The fixed end of a cable chain needs a stand over the motor end of a robot's base module.

x from the centre line, y from the base's tail end, z from its underside.

- The base's sides are at x = ±80 and have slots for M4 slot nuts at z = 43.
- The module's cover passes below, with its top at z = 95 in the middle.
- The slider can come to y = 532 in a crash; the motor plate starts at y = 596.
- The chain end sits at z = 97.5 on two M4 screws at x = −11 and x = 29, y = 556. Its nuts go on from above.
- A 2.5 mm hex key must enter from the left at y = 581.5, z = 70.5, to reach a coupling.

Chain and cables pull with up to 50 N in any direction. It is a visible part in dry indoor air. We need 500 a year.

Sheet steel bent over the module reaches both side slots in one piece. I use 2 mm DC01, laser-cut, bent four times and powder coated.

The top's underside lies at z = 95.5, 0.5 mm over the cover, and its upper face gives the chain its seat at 97.5. From there the sheet slopes down at 25 degrees to two upright legs against the base.

Along y the space is 64 mm. The bridge is 62 mm long, from 533 to 595, and so keeps 1 mm to the slider's overrun and to the motor plate. The legs taper to 46 mm at the foot.

Each leg has two holes for M4 screws, 32 mm apart. Two 4 mm holes in the top take press-in studs, because the cover leaves no room for nuts or heads below. A 5 mm hole in the left leg lets the key through.

The part in build123d (millimetres):

```python
"""Chain bridge.

x and z run as in the brief; y = 0 is the middle of the bridge, 564 from the base's tail end.
"""

import math
from collections import namedtuple
from types import SimpleNamespace as Sizes
from build123d import *

RIGHT = (1, 0, 0)
LEFT = (-1, 0, 0)
FRONT = (0, -1, 0)
UP = (0, 0, 1)
DOWN = (0, 0, -1)
SIDES = (-1, 1)
PITCH = {3: 0.5, 4: 0.7, 5: 0.8, 6: 1.0}  # ISO metric coarse
CLEAR = {3: 3.4, 4: 4.5, 5: 5.5, 6: 6.6}  # ISO 273, medium
COUNTERBORE = {3: 6, 4: 7.5, 5: 9.5, 6: 10.5}
COUNTERSINK = 8.96  # ISO 10642 M4, 90 degrees
DRILL_POINT = 0.182  # height of a 140 degree point, in diameters
LEAD_IN = 0.4  # chamfer at the mouth of each seat and dowel hole
DOWEL_SLOT = 1
SEAT_STOCK = 0.5  # extruded on each face that is milled afterwards
Holes = namedtuple("Holes", "kind d way points depth through sink")


def without_slot(holes):
    return holes._replace(kind="ream", points=holes.points[:1]) if holes.kind == "slot" else holes


def drilled(d, way, points, depth):
    return Holes("drill", d, way, points, depth, True, None)


def screw_holes(m, way, points, depth, sunk=0):
    return Holes("drill", CLEAR[m], way, points, depth, True, (COUNTERBORE[m], sunk) if sunk else None)


def pilot(holes):
    """Diameter and depth of the hole that is drilled first."""
    if holes.kind == "tap":
        return holes.d - PITCH[holes.d], holes.depth + 2 * PITCH[holes.d]
    if holes.kind == "ream":
        return round(holes.d) - 0.1, holes.depth + 1
    return holes.d, holes.depth


def both(half, middle=()):
    """A whole outline from its right half. A corner is (x, y) or (x, y, radius)."""
    return [*half, *middle, *[(-p[0], *p[1:]) for p in reversed(half)]]


def bent(line, thickness, radius):
    """The section of a sheet whose inner face follows a line that only turns left."""
    ways = [math.atan2(b[1] - a[1], b[0] - a[0]) for a, b in zip(line, line[1:])]
    inner, outer = [], []
    for k, ((x, y), come, go) in enumerate(zip(line, [ways[0], *ways], [*ways, ways[-1]])):
        turn = (go - come) % math.tau
        reach, corner = thickness / math.cos(turn / 2), 0 < k < len(line) - 1
        inner.append((x, y, radius * corner))
        outer.append((x + reach * math.sin(come + turn / 2), y - reach * math.cos(come + turn / 2), (radius + thickness) * corner))
    return outer + inner[::-1]


Guide = namedtuple("Guide", "rail_w rail_h waist pitch screw hole head sink height gap width length steel along across deep")
GUIDE_15 = Guide(15, 15, 11, 60, 4, 4.5, 7.5, 5.3, 28, 4.3, 34, 61.4, 39.4, 26, 26, 5)
GUIDE_15_LOW = Guide(15, 10, 12.6, 40, 3, 3.5, 6, 4.5, 16, 4, 32, 42.1, 26.7, 20, 25, 4)
Bearing = namedtuple("Bearing", "bore outside width ring")  # ring: outside of the inner ring
Circlip = namedtuple("Circlip", "groove thick lug back hole wide gap")  # DIN 471
Bumper = namedtuple("Bumper", "d length x")
BIG = Sizes(
    d=16, lead=20, nut=32, nut_length=35, flange=51, flats=35, flange_t=10, nut_circle=42,
    fixed=Bearing(12, 28, 8, 17.1), tail=Bearing(10, 26, 8, 15.1), clip=Circlip(9.6, 1, 3.3, 1.8, 1.5, 3, 2.4),
    journal=36, thread=14, end=10, end_length=15, lip=4, lip_bore=23, spigot=2.5,
    retainer=41, retainer_t=4, retainer_bore=22, retainer_circle=35, collar=17, collar_length=7,
    lock=22, lock_flats=19, lock_length=9, coupling_at=38, coupling_length=36, motor_at=91,
    bracket_half=23.5, bracket_top=18, bracket_bottom=18.5, bracket_screws=19.5, bumper=Bumper(16, 16, 9.5),
)
SMALL = Sizes(
    d=12, lead=10, nut=24, nut_length=30, flange=40, flats=30, flange_t=8, nut_circle=32,
    fixed=Bearing(8, 22, 7, 12.5), tail=Bearing(8, 22, 7, 12.5), clip=Circlip(7.6, 0.8, 3.2, 1.5, 1.2, 2.4, 1.8),
    journal=26, thread=9, end=6, end_length=11, lip=4, lip_bore=18, spigot=1.5,
    retainer=38, retainer_t=3, retainer_bore=17, retainer_circle=29, collar=12, collar_length=5,
    lock=16, lock_flats=13, lock_length=6, coupling_at=26.5, coupling_length=32, motor_at=68,
    bracket_half=19, bracket_top=16, bracket_bottom=15, bracket_screws=15, bumper=Bumper(10, 6, 11),
)
AXIS_HEIGHT = 22  # of each screw over the floor of its base
COUPLING_HUB = 11
SENSOR_OUT = 5
HOME_BEFORE = 50  # how far before the bumpers the flag stands over the home sensor
Motor = namedtuple("Motor", "flange front stator rear end half flat side leads")
X_MOTOR = Motor(10, 20, 80, 95, 125, 30, 24, LEFT, [(0, 88, 6), (0, 110, 6)])
Y_MOTOR = Motor(10, 45, 71, 88, 129, 27, 17, LEFT, [(0, 56, 6), (0, 77, 6)])
Z_MOTOR = Motor(5, 37, 61, 77, 111, 29.5, 13.5, RIGHT, [(4, 72, 6), (4, 87, 6), (4, 29, 3)])
FLAG_LENGTH = 32
TAIL_T = 16
TAIL_INSET = 4
PLATE_T = 8
X = Sizes(
    name="X", drive=BIG, guide=GUIDE_15, motor=X_MOTOR, length=596, half=80, floor=25, ledge=38.5, side=66, top=95,
    offset=0, rails=(-50, 50), rail_start=15, rail_length=520, blocks=33, tail=19, tail_face=19 + TAIL_T, pad=(-33, 33),
    at=443, slider=130, deck=78, wing=(67.5, 80), wing_top=93, notches=((29.5, 27), (23.5, 32)), cover_start=16,
    overrun=16, grooves=(-35,), frame=Location(),
)
Y = Sizes(
    name="Y", drive=BIG, guide=GUIDE_15_LOW, motor=Y_MOTOR, length=495, half=62, floor=9, ledge=35.5, side=47, top=64,
    offset=0, rails=(-42, 42), rail_start=16, rail_length=420, blocks=30, tail=0, tail_face=TAIL_T, pad=(-32.5, 32.5),
    at=155, slider=140, deck=56.5, wing=(53, 62), wing_top=66, notches=((29.5, 24), (23.5, 52)), cover_start=0,
    overrun=18, grooves=(-35,), frame=Location(Plane((510, 482, 207), x_dir=UP, z_dir=FRONT)),
)
ADAPTER_T, Z_FOOT = 10, 76
Z = Sizes(
    name="Z", drive=SMALL, guide=GUIDE_15, motor=Z_MOTOR, length=368, half=45, floor=5, ledge=16.5, side=37, top=58,
    offset=-19, rails=(22,), rail_start=25, rail_length=320, blocks=38, tail=0, tail_face=19, pad=(-29, 11.5),
    at=123, slider=150, deck=52.5, wing=(45, 55), wing_top=62, notches=((0, 0), (0, 0)), cover_start=0,
    overrun=4, grooves=(-8.5, -4),
    frame=Location(Plane((Y.frame.position.X - Y.at, Y.frame.position.Y - Y.wing_top - ADAPTER_T, Z_FOOT), x_dir=RIGHT, z_dir=FRONT)),
)
Z_HOUSING_LENGTH, Z_PLATE_T = 41, 12
X.motor_face, Y.motor_face, Z.motor_face = X.length + PLATE_T, Y.length + PLATE_T, Z.length + Z_HOUSING_LENGTH + Z_PLATE_T
for m in (X, Y, Z):
    m.axis = m.floor + AXIS_HEIGHT
    m.raw_floor = m.floor + SEAT_STOCK
    m.under = m.axis + m.drive.bracket_top  # the slider's underside
    m.seat = m.under - m.guide.height
    m.datum = m.rails[-1] - m.guide.width / 2
    m.shoulder = m.motor_face - m.drive.motor_at
    m.block = m.shoulder - m.drive.lip
    m.thread = m.shoulder - m.tail_face + TAIL_INSET
    m.first = m.tail_face + m.drive.bumper.length + m.slider / 2 - m.notches[0][1]  # the slider's middle at either bumper
    m.last = m.block - m.drive.bumper.length - m.slider / 2 + m.notches[1][1]
    m.sensor_side = -1 if m.drive is BIG else 1
    m.sensor_x = m.offset + m.sensor_side * (m.drive.bracket_half + SENSOR_OUT)
    m.sensors = (m.first + m.overrun - FLAG_LENGTH / 2, m.last - HOME_BEFORE, m.last - m.overrun + FLAG_LENGTH / 2)
X_SLOTS = (23.5, 43)
Y_SLOT = 24
SHEET_T, SHEET_R = 2, 2
END_HEIGHT = 17.5
END_SPACER = 5
BRIDGE_TOP, BRIDGE_KNEE, BRIDGE_FOOT, BRIDGE_SLOPE = X.top + 0.5, 79, 36, 25
BRIDGE_FLAT = X.half - (BRIDGE_TOP - BRIDGE_KNEE) / math.tan(math.radians(BRIDGE_SLOPE))
BRIDGE_LINE = both([(X.half, BRIDGE_FOOT), (X.half, BRIDGE_KNEE), (BRIDGE_FLAT, BRIDGE_TOP)])
BRIDGE_AT, BRIDGE_HALF, BRIDGE_TIP, BRIDGE_TAPER, BRIDGE_SCREWS = 564, 31, 23, 76, (-16, 16)
BRIDGE_KEY = drilled(5, LEFT, [(-X.half - SHEET_T, X.shoulder + BIG.coupling_at + BIG.coupling_length - COUPLING_HUB / 2 - BRIDGE_AT, 70.5)], SHEET_T)
DECK = Y.frame.position.Z + Y.half + SHEET_T  # top of the junction floor
SLOT_Y = Y.frame.position.Y - Y_SLOT
CHAIN_X = 9
X_CHAIN = Sizes(
    name="X", width=80, shoulder=10, start=(CHAIN_X, 515, BRIDGE_TOP + SHEET_T + END_HEIGHT), way=FRONT, holes=[(41, -20), (41, 20)],
    end=(CHAIN_X, SLOT_Y - 41, DECK + END_SPACER + END_HEIGHT), resting=8, step=27.5, most=34,
    headings=[17, 44, 73, 99, 131, 155, 176, 177.5, 178, 180.5, 182, 185],
)
BRIDGE_STUDS = drilled(4, DOWN, [(CHAIN_X + across, X_CHAIN.start[1] + along - BRIDGE_AT, BRIDGE_TOP) for along, across in X_CHAIN.holes], SHEET_T)


def corners(points):
    """Each corner of an outline as one point, or as the start, middle and end of its rounding."""
    for before, point, after in zip([points[-1], *points], points, [*points[1:], points[0]]):
        at, radius = Vector(*point[:2]), point[2] if len(point) > 2 else 0
        if not radius:
            yield [at]
            continue
        come, go = ((Vector(*p[:2]) - at).normalized() for p in (before, after))
        half = math.acos(come.dot(go)) / 2
        back = radius / math.tan(half)
        yield [at + come * back, at + (come + go).normalized() * (radius / math.sin(half) - radius), at + go * back]


def outline(points):
    bends = list(corners(points))
    with BuildSketch() as shape:
        with BuildLine():
            for this, following in zip(bends, [*bends[1:], bends[0]]):
                if len(this) == 3:
                    ThreePointArc(*this)
                if (following[0] - this[-1]).length > 1e-6:
                    Line(this[-1], following[0])
        make_face()
    return shape.sketch


def across(y):
    """The plane of a module's section at y."""
    return Plane.XZ.offset(-y)


def prism(points, start, end, voids=(), taper=0, mode=Mode.ADD):
    """Extrudes a section along y."""
    with BuildSketch(across(start), mode=Mode.PRIVATE) as section:
        add(outline(points))
        for void in voids:
            add(outline(void), mode=Mode.SUBTRACT)
    extrude(section.sketch, amount=start - end, taper=taper, mode=mode)


def turned(points, axis=Axis.Z):
    """A body of revolution from (radius, height) corners."""
    with BuildPart() as body:
        with BuildSketch(Plane.XZ if axis == Axis.Z else Plane.XY):
            add(outline(points))
        revolve(axis=axis)
    return body.part


def facing(point, way, x_dir=None):
    return Location(Plane(tuple(point), x_dir=x_dir, z_dir=way))


def dowel_slot(holes):
    """Cuts the slot of a pair, with its lead-in."""
    hole, slot = map(Vector, holes.points)
    for width, depth, taper in ((holes.d, holes.depth, 0), (holes.d + 2 * LEAD_IN, LEAD_IN, 45)):
        with BuildSketch(Plane(slot, x_dir=slot - hole, z_dir=holes.way), mode=Mode.PRIVATE) as mouth:
            SlotCenterToCenter(DOWEL_SLOT, width)
        extrude(mouth.sketch, amount=-depth, taper=taper, mode=Mode.SUBTRACT)


def drill(*groups):
    """Cuts groups of holes, with their counterbores, lead-ins and drill points."""
    for holes in groups:
        if holes.kind == "slot":
            dowel_slot(holes)
            holes = without_slot(holes)
        r, (core, deep) = holes.d / 2, pilot(holes)
        if holes.sink:
            mouth = [(holes.sink[0] / 2, 0), (holes.sink[0] / 2, -holes.sink[1]), (r, -holes.sink[1])]
        else:
            chamfer_w = {"ream": LEAD_IN, "countersink": COUNTERSINK / 2 - r}.get(holes.kind)
            mouth = [(r + chamfer_w, 0), (r, -chamfer_w)] if chamfer_w else [(r, 0)]
        if holes.through:
            floor = [(r, -holes.depth - 1), (0, -holes.depth - 1)]
        else:
            floor = [(r, -holes.depth), (core / 2, -holes.depth), (core / 2, -deep), (0, -deep - DRILL_POINT * core)]
        cutter = turned([(0, 0), *mouth, *floor])
        with Locations(*[facing(p, holes.way) for p in holes.points]):
            add(cutter, mode=Mode.SUBTRACT)


def bridge_holes(side):
    return screw_holes(4, (side, 0, 0), [(side * (X.half + SHEET_T), y, X_SLOTS[1]) for y in BRIDGE_SCREWS], SHEET_T)


with BuildPart() as bridge:
    prism(bent(BRIDGE_LINE, SHEET_T, SHEET_R), -BRIDGE_HALF, BRIDGE_HALF)
    with BuildSketch(Plane.YZ):
        add(outline(both([(BRIDGE_TIP, BRIDGE_FOOT, 4), (BRIDGE_HALF, BRIDGE_TAPER), (BRIDGE_HALF, 2 * BRIDGE_TOP)])))
    extrude(amount=2 * X.half, both=True, mode=Mode.INTERSECT)
    drill(BRIDGE_STUDS, *map(bridge_holes, SIDES), BRIDGE_KEY)

result = bridge.part
```
